- Covers the memory-card and USB port in a drone's front wall against rain and dirt. Fingers push it on and pull it off, at 5 to 20 N; vibration must not shake it loose.
- Datum: the port's centre on the flat wall; X across, Z up, depth into the wall.
- The port is 8.4 mm wide and 12.2 mm high. Beside it, notches reach out to X ±5.3, from Z -6.2 to 2.5. They are 4.5 mm deep and open into free space behind.
- The sockets inside fill X -2.8 to 3.2. A memory card stands 2 mm proud of the wall.
- A hood juts out of the wall 10 mm below the port's centre.
- The two battery packs, when fitted, stand ahead of the wall on both sides of the port. At the wall their ribs come in to X ±6.8 at Z 7.8, their latches to X ±9.8 at Z -0.4; 16 mm ahead of it the latches come in to X ±8.2. Both packs come off by hand.
- 200 a year.

Two prongs in the side notches hold the cover, since the port itself is full of sockets. It is sintered in PA12, lying so that the prongs bend within the layers.

Each prong is 0.9 mm thick and 8.3 mm wide. Its barb overlaps the notch's rear edge by 0.6 mm. Over 7.75 mm of free length that is a strain of 1.5 x 0.9 x 0.6 / 7.75² = 1.3%, which nylon bears again and again. Bent in, the prong's tip still clears the sockets by 0.3 mm.

The barbs are ramped both ways, at 45° on the pulling side. With about 3 N to bend each prong, and friction, the cover comes off at about 12 N.

The cap is hollowed 2.6 mm deep, which clears the card by 0.6 mm. It grows thicker and wider toward the bottom, and ends 7.8 mm below the port's centre, clear of the hood.

Fitted packs clear the cap's sides by only about 1 mm at their ribs and under 3 mm at their latches. That leaves no room for fingers, so both packs must come off before the cover is pulled.

The part in FreeCAD (millimetres):

```python
"""Port cover. Built about the middle of the port, on the wall's outer face; Y runs into the wall. Its prongs are ramped both ways: it is pushed on, and pulled off with about 12 N."""

import math

import FreeCAD as App
import Part
from FreeCAD import Vector

PORT_W = 8.4
PORT_H = 12.2
PORT_DEPTH = 4.5
PORT_BARB = 0.65
PRONG_X, PRONG_ZS, PRONG_T = 5.3, (-6, 2.3), 0.9  # the cover's prongs run in notches beside the port, where they have room to bend past the sockets


def block(xs, ys, zs):
    return Part.makeBox(xs[1] - xs[0], ys[1] - ys[0], zs[1] - zs[0], Vector(xs[0], ys[0], zs[0]))


def rounded(xs, ys, r, z):
    corners = [
        (xs[1] - r, ys[0] + r, -90),
        (xs[1] - r, ys[1] - r, 0),
        (xs[0] + r, ys[1] - r, 90),
        (xs[0] + r, ys[0] + r, 180),
    ]
    arcs = []
    for x, y, start in corners:
        angles = [math.radians(start + turn) for turn in (0, 45, 90)]
        arcs.append([Vector(x + r * math.cos(a), y + r * math.sin(a), z) for a in angles])
    edges = []
    for i, points in enumerate(arcs):
        edges.append(Part.Arc(*points).toShape())
        edges.append(Part.LineSegment(points[2], arcs[(i + 1) % 4][0]).toShape())
    return Part.Wire(edges)


def prism(points, start, end):
    corners = [Vector(x, y, start) for x, y in points]
    face = Part.Face(Part.makePolygon(corners + corners[:1]))
    return face.extrude(Vector(0, 0, end - start))


cover = Part.makeLoft([rounded((-half, half), (-depth, 0), 0.6, z) for z, half, depth in ((-7.8, 8.4, 4.4), (6.5, 6, 3.6), (9.5, 5.2, 1.5))], True, True)
pocket = block((-PORT_W / 2 - 0.6, PORT_W / 2 + 0.6), (-2.6, 1), (-PORT_H / 2, PORT_H / 2))
notches = block((-PRONG_X - 0.5, PRONG_X + 0.5), (-2.6, 1), (PRONG_ZS[0] - 0.5, PRONG_ZS[1] + 0.5))
cover = cover.cut(pocket.fuse(notches).removeSplitter())

outer, crest = PRONG_X - 0.05, PORT_DEPTH + PORT_BARB
inner = outer - PRONG_T
prong = prism([(inner, -2.7), (outer, -2.7), (outer, PORT_DEPTH), (outer + PORT_BARB, crest), (outer + PORT_BARB, crest + 0.3), (outer - 0.1, crest + 1.8), (inner, crest + 1.8)], *PRONG_ZS)

result = cover.multiFuse([prong, prong.mirror(Vector(0, 0, 0), Vector(1, 0, 0))])
Part.show(result)
```
